Through this top of a spin coater's hinged guard the operator watches a 100 mm wafer spin and, with the guard shut, adds resist at its centre. Taking the spindle axis as datum, it joins four upright walls, 5 mm thick, whose outer faces are 110 mm from the axis, and carries a flat round cover of 110 mm that closes the filling opening and swings aside on an M3 screw 50 mm in front of the axis, with a 7 mm washer beneath. It meets solvent vapour and is wiped with alcohol; a hand may load it with 20 N at 93 mm in front of the axis while the rear wall is held by its hinges, and 150 a year are wanted.

It must be clear, survive alcohol and have an opening over the wafer's centre. I rout it from 5 mm clear PVC sheet. Acrylic is clearer, but crazes when wiped with alcohol. A flat sheet needs no mould at 150 a year, and PVC walls can be joined to it with solvent cement.

The sheet is 220 mm square, so its edges are flush with the walls' outer faces. With 20 N at the front and the rear wall held, bending at the rear wall is 20 × 198/(220 × 5²/6) = 4.3 MPa, even without help from the side walls.

The port is 10 mm across and central. The 110 mm cover overlaps it by 50 mm all round, and clears it when swung aside by 75°. The pivot's 3.1 mm hole lies 5 mm inside the cover's edge. The washer under the pivot reaches in to radius 46.5 mm, so it bears fully on the sheet, 41.5 mm from the port's edge.

A wide port would be a hazard: a hand passes through 90 mm, the wafer turns at up to 7000 rpm only 25 mm below the sheet's upper face, and no switch stops it when the cover is swung aside. 10 mm still passes the tip of a pipette or syringe, and ISO 13857 asks for 20 mm of distance behind a round opening of that size. The wafer is that far away even from the sheet's underside. A wider opening needs more distance, so 10 mm is the most that the port may measure.

CAD program (OpenSCAD, mm):

```openscad
// Lid top.

$fn = 96;

WIDTH = 220;
DECK_DEPTH = 220;
LID_T = 5;
PORT_D = 10;  // at most, to keep fingers off the spinning wafer
COVER_SCREW_R = 50;
PIVOT_HOLE = 3.1;
eps = 0.01;

// A hole of diameter d from the top of the lid through to its underside.
module drill(d) {
    translate([0, 0, -eps])
        cylinder(d = d, h = LID_T + 2 * eps);
}

difference() {
    translate([-WIDTH / 2, -DECK_DEPTH / 2, 0])
        cube([WIDTH, DECK_DEPTH, LID_T]);
    drill(PORT_D, $fn = 180);
    translate([0, -COVER_SCREW_R, 0])
        drill(PIVOT_HOLE);
}
```
